- Fixed arm of a soil compactor on a planting drone. It hangs from a carrier and holds a hinged lower link. Ten a year.
- Datum: the carrier's underside, on the compactor's vertical axis; x outward, y across, z up.
- Carrier: 2 mm sheet, 80 mm wide, with 3.2 mm holes at x = 39, 57 and 75, y = ±32.
- Hinge pin: 6 mm, along y, at x = 144, z = −146. A second 6 mm pin at x = 132.9, z = −124.7 ends the link's swing. Clips on both pins stand 98 mm apart.
- The link and its bushes fill 90.8 mm between the arm's sides.
- A spring of 2 mm wire on the hinge pin opens the link. One end presses outward on the arm's web with less than 20 N, 32 mm up the web from the pin and 6.7 mm off its middle.
- Worst load: 230 N upward on the link's toe, at x = 27 to 52.
- Room: a tool of 36 mm radius passes on the axis; a sensor holder lies beyond y = 55. The compactor has two such arms; inside one of them, two struts hang from the carrier at x = 38 to 56, out to y = ±27, with an air cylinder between them that reaches x = 77.
- Soil, damp; low weight.

Folded sheet gives a light, stiff channel without welding: 1.5 mm 5052 aluminium, which bends without cracking at an inside radius of 1.5 mm.

A sloping web, 27.5 degrees off vertical, runs from the carrier out to the elbow and widens from 80 to 96 mm to make room for the link. Two side wings carry the pins. Tabs at their tops lie flat under the carrier and take three rivets each.

The toe's load acts up to 117 mm from the hinge, so the second pin, 24 mm from it, sees 230 x 117 / 24 = 1.1 kN. Each wing takes half, on 6 x 1.5 mm: 62 MPa.

The load's line passes at or near the rivets, so they see little bending.

Triangles in the web and six round holes in each wing save weight. The 6.1 mm pin holes are drilled in line after folding, since bends would put them out.

The spring's end bears on plain sheet, 6.7 mm off the web's middle. With a fifth pair of triangles, the point of one would begin there at 6.5 mm; if the spring shifted outward, its end would drop in and slacken. So the two triangles nearest the elbow are left out, which adds 2.4 g.

CAD program (CadQuery, mm):

```python
"""Upper arm."""

from math import cos, degrees, radians, sin, tan
import cadquery as cq

LINK_T = 1.5
WEB_X, WEB_SLOPE, WEB_L, WEB_TOP_W, WEB_END_W = 86, 27.5, 160, 80, 96
WEB_HOLES, WEB_PITCH, WEB_ROW = 5, 22, (5, 28)
WING_X, WING_TAB, TAB_Y, WING_RIVETS, RIVET_Y, RIVET_D = 27, (33, 81), 27.5, (39, 57, 75), 32, 3
WING_HOLES = [(60, -18, 13), (78, -38, 18), (92, -60, 15), (104, -79, 12), (114, -95, 10), (123, -110, 8)]
ELBOW = (144, -146)
ELBOW_PIN = 6
ELBOW_STOP = 24
X, Y, Z = cq.Vector(1, 0, 0), cq.Vector(0, 1, 0), cq.Vector(0, 0, 1)


def polar(radius, angle):
    return radius * cos(radians(angle)), radius * sin(radians(angle))


def local(plane, *points):
    return [plane.toLocalCoords(p).toTuple()[:2] for p in points]


def plate(plane, t, *points):
    """A flat plate with its corners at points on the plane, the metal on the plane's +z side."""
    return cq.Workplane(plane).polyline(local(plane, *points)).close().extrude(t)


def fold(walls, bends, t):
    """Sheet metal. walls: (plane, plate), the metal on the plane's +z side. bends: (wall, wall, from, to) along the sharp outer edge. The inside radius is t."""
    planes = [plane for plane, sheet in walls]
    flats = [sheet for plane, sheet in walls]
    corners = []
    for one, other, a, b in bends:
        inward, onward = planes[one].zDir, planes[other].zDir
        angle = inward.getAngle(onward)
        back = 2 * t * tan(angle / 2)  # set-back from the sharp outer edge
        ways = (
            (onward - inward * inward.dot(onward)).normalized(),
            (inward - onward * inward.dot(onward)).normalized(),
        )

        # what stays flat of each wall once the bend has taken its share
        run = (b - a).normalized() * 500
        for k, way in zip((one, other), ways):
            strip = plate(planes[k], t, a - run - way * 50, b + run - way * 50, b + run + way * back, a - run + way * back)
            flats[k] = flats[k].cut(strip)

        axis = inward.cross(onward).normalized()
        length = (b - a).dot(axis)
        section = cq.Plane(origin=a + ways[0] * back, xDir=axis, normal=axis.cross(inward))
        corners.append(
            cq.Workplane(section)
            .polyline([(0, 0), (length, 0), (length, t), (0, t)])
            .close()
            .revolve(degrees(angle), (0, 2 * t), (1, 2 * t))
        )

    body = flats[0]
    for piece in corners + flats[1:]:
        body = body.union(piece)
    return body


WEB = cq.Plane(origin=(WEB_X, 0, 0), xDir=Y, normal=(-cos(radians(WEB_SLOPE)), 0, -sin(radians(WEB_SLOPE))))


def round_elbow(radius, turn=0):
    """A point up the upper arm from the elbow, turned about it."""
    x, z = polar(radius, 90 + WEB_SLOPE + turn)
    return ELBOW[0] + x, ELBOW[1] + z


def upper_arm_sheet():
    """The half of the sheet on the +y side."""
    truss = cq.Sketch()  # a row of triangles
    for k in range(WEB_HOLES - 1):  # the spring's end bears where the last pair would lie
        base, tip = WEB_ROW[::1 if k % 2 else -1]
        y = WEB_L / 2 + (k - (WEB_HOLES - 1) / 2) * WEB_PITCH
        corners = [(base, y - WEB_PITCH / 2 - 2), (base, y + WEB_PITCH / 2 + 2), (tip, y)]
        corners = corners if base > tip else corners[::-1]
        truss.polygon(corners + corners[:1])
    truss.vertices().fillet(1.5)
    notches = cq.Sketch().push([(0, 0), (0, WEB_L)]).rect(26, 30).reset().vertices().fillet(5)

    web = (
        cq.Workplane(WEB)
        .polyline([(0, 0), (WEB_TOP_W / 2, 0), (WEB_END_W / 2, WEB_L), (0, WEB_L)])
        .close()
        .extrude(LINK_T)
        .cut(cq.Workplane(WEB).rect(WEB_END_W, 8).extrude(LINK_T))
        .cut(cq.Workplane(WEB).placeSketch(notches).extrude(LINK_T))
        .cut(cq.Workplane(WEB).placeSketch(truss).extrude(LINK_T))
    )

    top, end = WEB.toWorldCoords((WEB_TOP_W / 2, 0)), WEB.toWorldCoords((WEB_END_W / 2, WEB_L))
    run = (end - top).normalized()
    plane = cq.Plane(origin=top, xDir=run, normal=WEB.zDir.cross(run))

    def on(x, z):
        """The point of the wing's outer face at x and z."""
        n = plane.zDir
        return cq.Vector(x, top.y - (n.x * (x - top.x) + n.z * (z - top.z)) / n.y, z)

    wing = plate(
        plane,
        LINK_T,
        top,
        on(WING_X, 0),
        on(WING_X, -8),
        on(ELBOW[0] - 11, ELBOW[1] + 2),
        on(ELBOW[0] - 3, ELBOW[1] - 11),
        on(ELBOW[0] + 7, ELBOW[1] - 8),
        end,
    )
    for x, z, d in WING_HOLES:
        wing = wing.cut(cq.Workplane(plane).pushPoints(local(plane, on(x, z))).circle(d / 2).extrude(LINK_T))

    tab_plane = cq.Plane(origin=(0, 0, 0), xDir=X, normal=(0, 0, -1))
    a, b = on(WING_TAB[0], 0), on(WING_TAB[1], 0)
    reach = (b - a).normalized().cross(Z) * (a.y - TAB_Y)
    rivets = local(tab_plane, *[cq.Vector(x, RIVET_Y, 0) for x in WING_RIVETS])
    tab = plate(tab_plane, LINK_T, a, b, b + reach, a + reach).cut(
        cq.Workplane(tab_plane).pushPoints(rivets).circle(RIVET_D / 2 + 0.1).extrude(LINK_T)
    )

    walls = [(WEB, web), (plane, wing), (tab_plane, tab)]
    bends = [(1, 2, a, b), (0, 1, top + run * 6, end - run * 1)]
    return walls, bends, LINK_T


arm = fold(*upper_arm_sheet()).mirror("XZ", union=True)
pins = (
    cq.Workplane("XZ")
    .pushPoints([ELBOW, round_elbow(ELBOW_STOP)])
    .circle((ELBOW_PIN + 0.1) / 2)
    .extrude(WEB_END_W, both=True)
)

result = arm.cut(pins)
```
